Please close the rear end of a hydraulic cylinder and connect it to its eye. Oil works only at the other end, so this side holds air, which must pass in and out through a bought M8 breather plug, 8 mm long.

The barrel is 101.6 mm outside. Its end has a counterbore 81 mm across and 14 deep, and is bevelled by 30 degrees outside a radius of 42 mm. The eye has an M30 x 2 thread, 40 mm deep, in a flat-ended shank of 52 x 48 mm. It is tightened against your part to 110 kN, and its corners sweep round as it is screwed on. The pull is 57 to 75 kN in every cycle, and 94 kN at worst. 300 a year.

The whole pull goes from a central stud to the barrel's rim, so the cap is one turned piece of weldable S355. Its rim has a 30 degree bevel too, which makes a 60 degree V with the barrel's. The weld there has π x (50.8² - 42²) = 2,570 mm², and 94 kN is 37 MPa. A spigot 80.9 mm across and 4 mm high centres the barrel and backs the weld's root.

The M30 x 2 stud is 36 mm long. Its relief is 27 mm across, with 1.5 mm radii against fatigue, and the 110 kN gives 192 MPa in it. As that exceeds the worst pull, the shoulder never opens.

The plate is 16 mm thick beside the spigot. The breather's thread lies 34 mm from the axis, and takes the plug flush so that the shank's corners pass over it. Opposite the middle of a flat, the plug is at least 4 mm clear of the tightened shank. But the corners reach 35.4 mm, and the thread doesn't set the angle at which the eye stops: with vents drilled beforehand, in about three caps of ten a corner would come to rest over the plug, and block its key and part of its air. So each vent is placed from its own eye: the eye is tightened on the cap first, the vent is marked 34 mm from the axis opposite the middle of a flat, and the eye comes off while the vent is drilled and tapped. The two then stay a pair. When the eye is tightened again it may stop up to 28 degrees away from the first angle: 34 x cos 28° - 26 is still 4 mm, the plug's radius. The model below shows the finished cap, with its vent.

The model, in build123d:

```python
"""Barrel cap."""

import math
from dataclasses import dataclass
from functools import cache
from build123d import *

LEAD_IN = 1
THREAD_PITCH = {3: 0.5, 4: 0.7, 5: 0.8, 6: 1, 8: 1.25, 10: 1.5, 12: 1.75, 16: 2, 20: 2.5, 24: 3}
NOTCH = 2
EYE_THREAD = (30, 2, 36)
ROOT_RADIUS = 1.5
BARREL = 101.6
CAP_THICK = 16
CAP_SEAT, CAP_SPIGOT = (81, 14), 4  # bored before welding, for the cap's spigot and the hone's run-out: diameter, depth
WELD_ROOT, WELD_ANGLE = 1.5, 60  # of the V between cap and barrel, which is welded right through onto the spigot
UP = (0, 0, 1)


def facing(at, way):
    """A place at a point, with its z along way."""
    return Location(Plane(at, z_dir=way))


def spot(place, x=0.0, y=0.0, z=0.0):
    return tuple((place * Pos(x, y, z)).position)


def way_of(place, x=0.0, y=0.0, z=1.0):
    return tuple(Vector(spot(place, x, y, z)) - Vector(spot(place)))


def outline(points, plane=Plane.XY):
    """A face from its corners (x, y); a third number rounds that corner."""
    corners, ends, edges = [Vector(p[0], p[1]) for p in points], [], []
    for k, (p, here) in enumerate(zip(points, corners)):
        if len(p) < 3:
            ends.append((here, None, here))
            continue
        a, b = (corners[k - 1] - here).normalized(), (corners[(k + 1) % len(points)] - here).normalized()
        half = math.acos(a.dot(b)) / 2
        run = p[2] / math.tan(half)
        ends.append((here + a * run, here + (a + b).normalized() * (p[2] / math.sin(half) - p[2]), here + b * run))
    for (start, middle, end), after in zip(ends, ends[1:] + ends[:1]):
        if middle is not None:
            edges.append(Edge.make_three_point_arc(start, middle, end))
        if (after[0] - end).length > 1e-6:
            edges.append(Edge.make_line(end, after[0]))
    return plane * Face(Wire(edges))


def spin(profile, at=Location(), mode=Mode.ADD):
    """Feature: a half section (r, z) revolved about the z axis of a place."""
    revolve(at * outline(profile, Plane.XZ), Axis(spot(at), way_of(at)), mode=mode)


def turned(profile, at):
    """The same as a solid, for a pattern that is added or cut at once."""
    return at * Solid.revolve(outline(profile, Plane.XZ), 360, Axis.Z)


@dataclass(frozen=True)
class Drilled:
    """A hole from the point at, along a way. With tap it is threaded thread deep; with ream it is a fit."""

    at: tuple
    along: tuple
    d: float
    depth: float
    tap: float = 0
    thread: float = 0
    pitch: float = 0
    ream: bool = False


def tapped_through(at, along, size, length, pitch=0):
    lead = pitch or THREAD_PITCH[size]
    return Drilled(at, along, round(size - lead + 0.01, 1), length + 4 * lead, size, length + 2 * lead, pitch)


def machine(seats=None, holes=(), flats=(), notches=()):
    """Feature: cuts named seats, holes, flats and notches. Threads are plain, at the major diameter."""
    for n in notches:
        across = Plane(n.at, x_dir=n.up, z_dir=n.along)
        extrude(outline([(-NOTCH, 0), (1, -NOTCH - 1), (1, NOTCH + 1)], across), n.length / 2, both=True, mode=Mode.SUBTRACT)
    for f in flats:
        half, corner = f.width / 2, [f.corner] if f.corner else []
        plan = [(0, -half, *corner), (10, -half), (10, half), (0, half, *corner)]
        extrude(outline(plan, Plane(f.at, x_dir=f.out, z_dir=f.up).offset(-f.depth)), 120, f.up, mode=Mode.SUBTRACT)
    recesses, drills = [], []
    for s in (seats or {}).values():
        r, edge = s.d / 2, LEAD_IN * s.lead_in
        wall = [(r, -edge), (r + edge, 0)] if edge else []
        recesses.append(turned([(s.hole / 2, -s.depth), (r, -s.depth), *wall, (r + edge, s.over), (s.hole / 2, s.over)], facing(s.at, s.up)))
    for h in holes:
        r, mouth = h.d / 2, [(h.tap / 2, -1), (h.tap / 2, h.thread), (h.d / 2, h.thread)] if h.tap else [(h.d / 2, -1)]
        drills.append(turned([(0, -1), *mouth, (r, h.depth), (0, h.depth + 0.6 * r)], facing(h.at, h.along)))
    for tools in (recesses, drills):
        if tools:
            add(tools, mode=Mode.SUBTRACT)


BREATHER = (8, 34)  # thread, distance from the axis


def stud(size, pitch, length, z, way):
    """The half section of a threaded end that stands on a shoulder at z, with its rounded relief and its chamfer; from the shoulder out."""
    r, root = size / 2, size / 2 - ROOT_RADIUS
    return [(x, z + way * h, *corner) for x, h, *corner in ((root, 0, ROOT_RADIUS), (root, 2 * pitch, ROOT_RADIUS), (r, 2 * pitch), (r, length - 1.5), (r - 1.5, length), (0, length))]


CAP_VENT = tapped_through((0, BREATHER[1], 0), UP, BREATHER[0], CAP_THICK + CAP_SPIGOT)  # marked opposite the middle of a flat of the tightened eye, and only then drilled
WELD_LAND = CAP_SEAT[0] / 2 + WELD_ROOT  # the radius at which the V begins
WELD_BEVEL = round((BARREL / 2 - WELD_LAND) * math.tan(math.radians(WELD_ANGLE / 2)), 1)


def barrel_cap_profile():
    spigot, end = (CAP_SEAT[0] - 0.1) / 2, CAP_THICK + CAP_SPIGOT
    return [*stud(*EYE_THREAD, 0, -1)[::-1], (BARREL / 2 - 4, 0), (BARREL / 2, 4), (BARREL / 2, CAP_THICK - WELD_BEVEL), (WELD_LAND, CAP_THICK), (spigot, CAP_THICK), (spigot, end - 1), (spigot - 1, end), (0, end)]


@cache
def make_barrel_cap():
    """Its shoulder for the eye is z = 0; the spigot centres the barrel and backs the weld's root. The weld that fills the V is left out"""
    with BuildPart() as cap:
        spin(barrel_cap_profile())
        machine(holes=[CAP_VENT])
    return cap.part


result = make_barrel_cap()
```
